Design the blind cover that closes the rear of a small air cylinder and stops its piston. Depths are from the body's rear face.
- It sits in a 38 mm seat that ends at depth 8.2 on a shoulder open to 36.6 mm.
- A snap ring's groove lies at depth 3.0 to 4.6; the ring's lugs reach in to 29 mm diameter.
- It carries an O-ring 36 x 1 that seals against the seat.
- The piston, 39.4 mm across with an 18.3 mm countersink in its middle, stops at depth 9.3.
- Air arrives through a 3 mm drilling centred at depth 9.4 and must get behind the stopped piston.
- Proof pressure of 1.6 MPa puts 1.8 kN on the cover, outward, or 1.7 kN through the stopped piston.
- Assembly is by hand, so a wrong way round should not be possible.
- Nothing may pass the rear face.

Everything here is round, so the cover is turned from 6061-T6 bar and anodised.

A disc of 37.92 x 3.6 mm fills the seat between shoulder and snap ring. On each side stands a boss of 24 mm, 1.1 mm high. The inner one stops the piston and leaves a gallery round itself for the air. The outer one passes the ring's lugs. Because both sides are alike, the stop lies at the same depth whichever way the cover goes in.

The stop touches the piston between its 18.3 mm countersink and the boss's chamfer at 23.4 mm. The returning piston presses there with 1.7 kN at proof pressure: 1700 / 166 mm² = 10 MPa.

The O-ring's groove is only 1.5 wide and 0.75 deep from the seat. That squeezes the cord by 25 percent and leaves a land of 1.05 mm on each side, one of which backs the snap ring. The boss roots have R0.8.

CAD program (build123d, mm):

```python
"""Head cover. Z runs from the inner stop face, at depth 9.3, toward the body's rear face."""

from build123d import *

STROKE = 40
TRAVEL = STROKE + 0.3  # between the stops: the stroke is held to +1/0
LENGTH = 75
REAR_RING = (40, 1.6, 1.5, 5.5, 3.7, 6.9)  # 38 x 1.5: its groove clears the rear port
EDGE = 0.3  # chamfer of turned edges
REAR_SEAT_D = 38
REAR_MARGIN = 3  # to DIN 472
REAR_FLANGE = 3.6
REAR_SEAT = REAR_MARGIN + REAR_RING[1] + REAR_FLANGE
COVER_PLAY = 0.08
HEAD_COVER_D = REAR_SEAT_D - COVER_PLAY
BOSS_SUNK = 1.5  # the rod cover's boss, below the body's front face
HEAD_STOP_D = 24  # round it the air reaches the stopped piston; the snap ring's lugs pass it
HEAD_STOP_R = 0.8  # at its root
HEAD_GROOVE_W = 1.5
HEAD_GROOVE_DEPTH = 0.75  # from the seat
HEAD_GROOVE_D = REAR_SEAT_D - 2 * HEAD_GROOVE_DEPTH
WIPER_LIP = 0.6
WIPER_GROOVE_W = 1.2
SEAL_BACK = 0.8  # the land that backs the rod seal
SEAL_GROOVE_W = 2.6
BUSH_STOP = 0.6
BUSH_L = 6
BUSH_SEAT = BUSH_L + 0.3  # the piston never strikes the bush
SEAL_Z = WIPER_LIP + WIPER_GROOVE_W + SEAL_BACK
SPACER_T = 1.5
MAGNET_T = 2.5
HUB_L = MAGNET_T + 0.1  # the hub, not the magnet, takes the screw's clamp
PISTON_WALL = 1  # between magnet and seal
PISTON_LAND = 0.8  # on both sides of the wear ring
PISTON_GROOVE_W = 3
WEAR_GROOVE_W = 2.1
PISTON_GROOVE_Z = HUB_L + PISTON_WALL
WEAR_GROOVE_Z = PISTON_GROOVE_Z + PISTON_GROOVE_W + PISTON_LAND
PISTON_L = WEAR_GROOVE_Z + WEAR_GROOVE_W + PISTON_LAND
ROD_COVER_L = SEAL_Z + SEAL_GROOVE_W + BUSH_STOP + BUSH_SEAT
FRONT_STOP = BOSS_SUNK + ROD_COVER_L
SHOULDER_X = FRONT_STOP + TRAVEL
PISTON_X = SHOULDER_X + SPACER_T
REAR_STOP = PISTON_X + PISTON_L
HEAD_COVER_BOSS = LENGTH - REAR_SEAT - REAR_STOP
HEAD_COVER_FLANGE = HEAD_COVER_BOSS + REAR_FLANGE
HEAD_COVER_L = HEAD_COVER_FLANGE + HEAD_COVER_BOSS
HEAD_COVER_GROOVE = HEAD_COVER_L / 2


def chamfered(radius, z0, z1):
    """A cylinder's side as (radius, z), with both edges broken."""
    return [(radius - EDGE, z0), (radius, z0 + EDGE), (radius, z1 - EDGE), (radius - EDGE, z1)]


def ring_groove(d0, d1, z0, width):
    """Takes a groove between two diameters out of the half section that is being sketched."""
    with Locations((d0 / 2, z0)):
        Rectangle((d1 - d0) / 2, width, align=Align.MIN, mode=Mode.SUBTRACT)


stop = chamfered(HEAD_STOP_D / 2, 0, HEAD_COVER_L)
with BuildPart() as cover:
    with BuildSketch(Plane.XZ):
        Polygon((0, 0), *stop[:2], (HEAD_STOP_D / 2, HEAD_COVER_BOSS), *chamfered(HEAD_COVER_D / 2, HEAD_COVER_BOSS, HEAD_COVER_FLANGE),
                (HEAD_STOP_D / 2, HEAD_COVER_FLANGE), *stop[2:], (0, HEAD_COVER_L), align=None)
        fillet(vertices().sort_by_distance((HEAD_STOP_D / 2, HEAD_COVER_L / 2, 0))[:2], HEAD_STOP_R)
        ring_groove(HEAD_GROOVE_D, REAR_SEAT_D, HEAD_COVER_GROOVE - HEAD_GROOVE_W / 2, HEAD_GROOVE_W)
    revolve(axis=Axis.Z)

result = cover.part
```
